The coloured top of a robotic mower's shell: 30,000 a year, and the face the buyer sees. It lies over a grey deck that it must hide.

Datum: the ground under the middle of the rear axle; x forward, z up, in millimetres.

- The deck's crown is at z 242 over the axle, 230 at x 178, 208 at x 292 and 173 at x 380.
- Fourteen pockets in the deck, 20 x 9, have level floors 3 thick at (380, ±95, 156), (305, ±163, 131), (210, ±153, 187), (152, ±141, 203), (110, ±138, 212), (34, ±139, 222) and (-60, ±122, 226). Each floor has a slot 10.6 x 2.6 along x.
- A console and its trim need an opening from x -92 to 305, up to 134 to each side.
- No fastener may show. Hands press on it.
- Sun, rain, 0 to 50 °C.

Colour that lasts in the sun without paint means ASA coloured through. I mould the cover as one domed shell, 3 mm thick, about 530 mm long and 380 mm wide.

Its face runs 7.5 mm above the deck, so at rest 4.5 mm of air remains under it and the two don't touch. Load goes through fourteen tabs instead. Each has shoulders 17 mm wide that stand on a pocket's floor, and a tongue of 10 x 1.3 mm that passes the slot and ends 7 mm below the floor. Push-on clips grip the tongues from underneath, out of sight.

Without ribs, the tail would give way under a hand. Between the rear tabs, 244 mm apart, it is a strip 26 mm wide and 3 mm thick. Even with its ends held firm, and ASA at 2,200 MPa, 192 x 2,200 x 58.5 x 4.5 / 244³ = 8 N on its middle would bend it down onto the deck. Reckoned as a flat strip, the nose between its front tabs would follow at about 70 N. So both have ribs underneath, at y 0 and ±50: from x -106 to -94 and from x 320 to 400. They end 0.5 mm above the deck and land on it when a hand presses. Where they meet the face they are 1 to 1.7 mm thick.

All tabs point straight down, so they come out of the mould without slides. But their draft thickens them toward the 3 mm face, which stays free of sink marks up to some 60% of its wall, or 1.8 mm. Tabs that start from 2 mm would reach 2.3 to 2.8 mm there and show through. So they start from 1.3 mm, with clips made to match. The deck's slots leave the tongues 0.65 mm on each side, so a jig centres the cover while the clips are pushed on. The two tabs at x 305 are some 42 mm tall, and with the 0.55° of draft that the others have they would still reach 2.1 mm. They have 0.3° instead, and reach 1.3 + 2 x 42 x tan 0.3° = 1.74 mm; the mould is polished along the draw there, so that they let go. All tabs are thus 1.5 to 1.8 mm thick at the face, and a fine texture hides any trace that remains. The lower edge sweeps from 239 mm at the tail down to 110 mm at the sides, then rises again over the nose.

The model, in CadQuery:

```python
"""Top cover."""

import math
import cadquery as cq

WALL = 3
DECK = 7.5  # the grey deck lies this far under the top cover's face
DOME = [(-140, 140, 241, 227, 2.6, 150), (-90, 143, 248, 229, 2.6, 152), (-36, 149, 250, 228, 2.6, 157), (10, 153, 250, 225, 2.6, 162),
        (57, 157, 248, 219, 2.7, 167), (116, 161, 244, 206, 2.9, 172), (178, 168, 238, 182, 3.1, 182), (222, 174, 232, 155, 3.2, 187),
        (256, 182, 225, 125, 3.1, 189), (292, 190, 216, 100, 2.9, 193), (326, 185, 205, 100, 2.8, 188), (356, 174, 193, 100, 2.8, 177),
        (380, 160, 181, 100, 2.8, 163), (400, 143, 170, 100, 2.8, 146), (430, 112, 153, 100, 2.8, 115)]
DECK_SHOULDER = [(-140, 22), (60, 20), (220, 0), (440, 0)]  # x, how much lower the deck's widest line lies
COVER_EDGE = [(-145, 239), (-73, 238), (-36, 236), (8, 232), (57, 226), (116, 215), (178, 200), (222, 185), (254, 167), (276, 145), (286, 125), (291, 110)]  # x, z
COVER_LIP = [(291, 110), (326, 116), (354, 126), (377, 137), (396, 148), (409, 157), (430, 173)]  # x, z
COVER_TAIL = [(-118, 0), (-116, 50), (-110, 90), (-98, 121), (-78, 141), (-45, 158)]  # x, y
WELL = [(305, 0), (299, 52), (281, 96), (247, 123), (190, 134), (110, 134), (20, 128), (-36, 121), (-72, 100), (-88, 55), (-92, 0)]  # x, y: the top cover's opening
TABS = [(380, 95, 156), (305, 163, 131), (210, 153, 187), (152, 141, 203), (110, 138, 212), (34, 139, 222), (-60, 122, 226)]  # x, y and seat of the top cover's tabs
TAB_W, TAB_T = 10, 1.3  # draft thickens the tabs to 1.8 at most where they meet the face
RIBS = [(-106, -94, 248), (320, 400, 208)]  # under tail and nose: both ends in x, and the level from which they narrow downward
RIB_Y, RIB_T, RIB_GAP = (0, 50, -50), 1.8, 0.5  # gap: the air between rib and deck at rest


def eased(table, x):
    """The row of a table at x, on curves that pass through its rows and never overshoot them."""
    k = min(max(sum(row[0] <= x for row in table) - 1, 0), len(table) - 2)
    rate = lambda i: [(v - u) / (table[i + 1][0] - table[i][0]) for u, v in zip(table[i], table[i + 1])]
    slope = lambda i: [2 * p * q / (p + q) if p * q > 0 else 0 for p, q in zip(rate(max(i - 1, 0)), rate(min(i, len(table) - 2)))]
    h = table[k + 1][0] - table[k][0]
    t = (x - table[k][0]) / h
    return [(1 + 2 * t) * (1 - t) ** 2 * a + t * (1 - t) ** 2 * h * p + t * t * (3 - 2 * t) * b + t * t * (t - 1) * h * q
            for a, b, p, q in zip(table[k], table[k + 1], slope(k), slope(k + 1))][1:]


def steps(a, b, count):
    return [a + (b - a) * k / (count - 1) for k in range(count)]


def running(lengths):
    """The running total of lengths, from 0."""
    run = [0.0]
    for length in lengths:
        run.append(run[-1] + length)
    return run


def chords(points):
    """The distance along a run of points, at each of them: the parameters of its spline."""
    return running(math.dist(a, b) for a, b in zip(points, points[1:]))


def both_sides(half):
    """A half outline (x, y) and its mirror image, as one run of points."""
    return [(x, -y) for x, y in reversed(half) if y] + list(half)


def drafted(x, y, length, width, root, tip, draft):
    """A rectangle around x, y, extruded from the level root to the level tip, narrowing by the draft angle."""
    taper = abs(tip - root) * math.tan(math.radians(draft))
    return (
        cq.Workplane("XY", origin=(x, y, root))
        .rect(length, width)
        .workplane(offset=tip - root)
        .rect(length - 2 * taper, width - 2 * taper)
        .loft(ruled=True)
    )


def dome_points(x, deck):
    """The left half of the dome's section at x, from the crown down to the widest line; the deck's shoulders are rounder."""
    half, crown, mid, n, _ = eased(DOME, x)
    mid -= eased(DECK_SHOULDER, x)[0] * deck
    fine = [cq.Vector(x, half * math.sin(t) ** (2 / n), mid + (crown - mid) * max(math.cos(t), 0) ** (2 / n)) for t in steps(0, math.pi / 2, 400)]
    ways = [b - a for a, b in zip(fine, fine[1:])]
    bends = [0] + [math.degrees(a.getAngle(b)) for a, b in zip(ways, ways[1:])]
    run = running(way.Length + 1.2 * bend for way, bend in zip(ways, bends))  # points crowd where the section turns
    spots = [(min(sum(r <= s for r in run), 399) - 1, s) for s in steps(0, run[-1], 15)]
    return [fine[i] + ways[i] * ((s - run[i]) / (run[i + 1] - run[i])) for i, s in spots]


def dome_section(x, depth):
    here, behind, ahead = (dome_points(x + dx, depth >= DECK) for dx in (0, -6, 6))
    foot = cq.Vector(x, eased(DOME, x)[4], 20)
    lean = (foot - here[-1]).normalized()
    ways = [cq.Vector(0, 1, 0), *((c - a).normalized() for a, c in zip(here, here[2:])), lean]
    moved = []
    for point, way, a, b in zip(here, ways, behind, ahead):
        out = cq.Vector(0, -way.z, way.y)
        moved.append(point - out * (depth * math.hypot(1, (b - a).dot(out) / 12)))
    foot = foot + cq.Vector(0, moved[-1].y - here[-1].y, 0)
    step = (moved[-1] - moved[-2]).Length
    rest = (foot - moved[-1]).Length
    shares = [step / rest * k + (1 - 7 * step / rest) * (k * (k - 1) / 42) ** 1.4 for k in range(1, 8)]
    left = moved + [moved[-1] + (foot - moved[-1]) * share for share in shares]
    points = [cq.Vector(p.x, -p.y, p.z) for p in left[:0:-1]] + left
    arch = cq.Edge.makeSpline(points, parameters=list(range(len(points))))
    return cq.Wire.assembleEdges([arch, cq.Edge.makeLine(arch.endPoint(), arch.startPoint())])


def dome(depth):
    """All that lies more than depth under the top cover's face; its flanks run down to z 20."""
    return cq.Workplane(obj=cq.Solid.makeLoft([dome_section(x, depth) for x in steps(-130, 424, 30)]))


def pairs(places):
    """Each place on the left, and its twin on the right."""
    return [(p[0], side * p[1], *p[2:]) for p in places for side in (1, -1)]


def under_cover():
    """All that lies under the top cover's outer edge."""
    return (
        cq.Workplane("XZ")
        .spline(COVER_EDGE, parameters=chords(COVER_EDGE))
        .spline(COVER_LIP, parameters=chords(COVER_LIP))
        .lineTo(500, COVER_LIP[-1][1])
        .lineTo(500, 0)
        .lineTo(-200, 0)
        .lineTo(-200, COVER_EDGE[0][1])
        .close()
        .extrude(300, both=True)
    )


def cover_outside():
    tail, x = both_sides(COVER_TAIL), COVER_TAIL[-1][0]
    behind = (
        cq.Workplane("XY", origin=(0, 0, 200))
        .spline(tail, parameters=chords(tail))
        .lineTo(x, 220)
        .lineTo(-200, 220)
        .lineTo(-200, -220)
        .lineTo(x, -220)
        .close()
        .extrude(70)
    )
    right = [(x, -y) for x, y in reversed(WELL)]
    well = (
        cq.Workplane("XY", origin=(0, 0, 170))
        .spline(WELL, tangents=[(0, 1), (0, -1)], parameters=chords(WELL), scale=False)
        .spline(right, tangents=[(0, -1), (0, 1)], parameters=chords(right), scale=False)
        .close()
        .extrude(100)
    )
    return dome(0).cut(under_cover()).cut(behind).cut(well)


def cover_tabs():
    """Each tab stands on two shoulders in its pocket, and its tongue takes a push-on clip under the deck."""
    tabs = cq.Workplane("XY")
    for x, y, z in pairs(TABS):
        neck = z - WALL - 1.5
        tabs = (
            tabs
            .union(drafted(x, y, 17, TAB_T, z, z + 50, -0.3 if z < 150 else -0.55))  # less draft keeps the two tall tabs thin at the face
            .union(cq.Workplane("XY", origin=(x, y, neck)).box(TAB_W, TAB_T, z - neck, centered=(True, True, False)))
            .union(drafted(x, y, TAB_W, TAB_T, neck, z - WALL - 7, 2))
        )
    return tabs.intersect(dome(WALL / 2))


def cover_ribs():
    """Ribs under tail and nose, which land on the deck when a hand presses there."""
    ribs = cq.Workplane("XY")
    for x0, x1, z in RIBS:
        for y in RIB_Y:
            ribs = ribs.union(drafted((x0 + x1) / 2, y, x1 - x0, RIB_T, z, z - 60, 0.5))
    return ribs.intersect(dome(WALL / 2)).cut(dome(DECK).translate((0, 0, RIB_GAP)))


result = cover_outside().cut(dome(WALL)).union(cover_tabs()).union(cover_ribs())
```
